On the nose of an orchard robot, a 0.9 kg lidar needs a housing that carries it and takes the knocks of branches, yet leaves it at least 180° of free view ahead. Heights count from the front beam's top edge and depths from its front face: two M8 threads, 70 mm apart, lie 25 mm down; the lidar, 112 mm across and 80 mm high, has its axis 110.5 mm out and its foot 4 mm up, on a 4 mm shelf, under a 4 mm roof that starts 95 mm up. Both are welded in; a band round the lidar's foot is held by an M4 screw on each side, 83 mm out and 13 mm up, and the lidar's two leads leave to the rear through a grommet for a 20 mm hole, 27 mm up. Yearly need: 20.

Shelf and roof need walls on three sides, and the front has to stay open. A U folded from one sheet does that. I take 4 mm S235, laser-cut, with two folds; it is welded to shelf and roof and then powder coated.

The back is 140 mm wide and 143 mm high. It starts 48 mm below the beam's top, so it lies against the beam round both M8 screws, and ends under the roof.

The side walls are 100 mm deep and so end 10.5 mm behind the lidar's axis. From there the view opens by atan(10.5/70) = 8.5° more than a half circle on each side, or 197° in all. Deeper walls would protect more, but past 110 mm they would cut into the 180°.

Each wall has an M4 thread for the band and a notch, 56 x 18 mm, at its lower edge. The back has the 20 mm hole for the two leads.

CAD program (CadQuery, mm):

```python
"""Lidar guard. The back lies on the front beam; y runs up from the guard's foot."""

from math import cos, radians
import cadquery as cq

CORNER_Y = 1235
CORNER_L = 340
CORNER_A = 30
END_Y = CORNER_Y + CORNER_L * cos(radians(CORNER_A))
GUARD_W, GUARD_D, GUARD_Z, GUARD_TOP, GUARD_T = 140, 100, 902, 1045, 4
GUARD_SCREW_X = 35
GUARD_SCREW_Z = 925
BAND_SCREW_Z = 963
BAND_SCREW_Y = -1612
GUARD_PORT = 75
GUARD_WINDOW, GUARD_WINDOW_H = (19, 75), 18  # from the front beam
CLEAR = {3: 3.4, 4: 4.5, 5: 5.5, 6: 6.6, 8: 9, 10: 11, 12: 13.5, 16: 17.5}  # ISO 273 medium
BUSH_HOLE = 20

t, high = GUARD_T, GUARD_TOP - GUARD_Z
near, far = GUARD_WINDOW

inside = (
    cq.Workplane("XY", origin=(0, 0, t))
    .box(GUARD_W - 2 * t, high, GUARD_D, centered=(True, False, False))
    .edges("|Y and <Z")
    .fillet(t)
)
window = (
    cq.Workplane("YZ", origin=(0, 0, (near + far) / 2))
    .rect(2 * GUARD_WINDOW_H, far - near)
    .extrude(GUARD_W, both=True)
    .edges("|X")
    .fillet(3)
)
screws = (
    cq.Workplane("XY")
    .pushPoints([(k * GUARD_SCREW_X, GUARD_SCREW_Z - GUARD_Z) for k in (-1, 1)])
    .circle(CLEAR[8] / 2)
    .extrude(t)
)
port = cq.Workplane("XY").center(0, GUARD_PORT).circle(BUSH_HOLE / 2).extrude(t)
band_screws = (
    cq.Workplane("YZ")
    .center(BAND_SCREW_Z - GUARD_Z, -END_Y - BAND_SCREW_Y)
    .circle(4 / 2)
    .extrude(GUARD_W, both=True)
)

result = (
    cq.Workplane("XY")
    .box(GUARD_W, high, GUARD_D, centered=(True, False, False))
    .edges("|Y and <Z")
    .fillet(2 * t)
    .cut(inside)
    .cut(window)
    .cut(screws)
    .cut(port)
    .cut(band_screws)
)
```
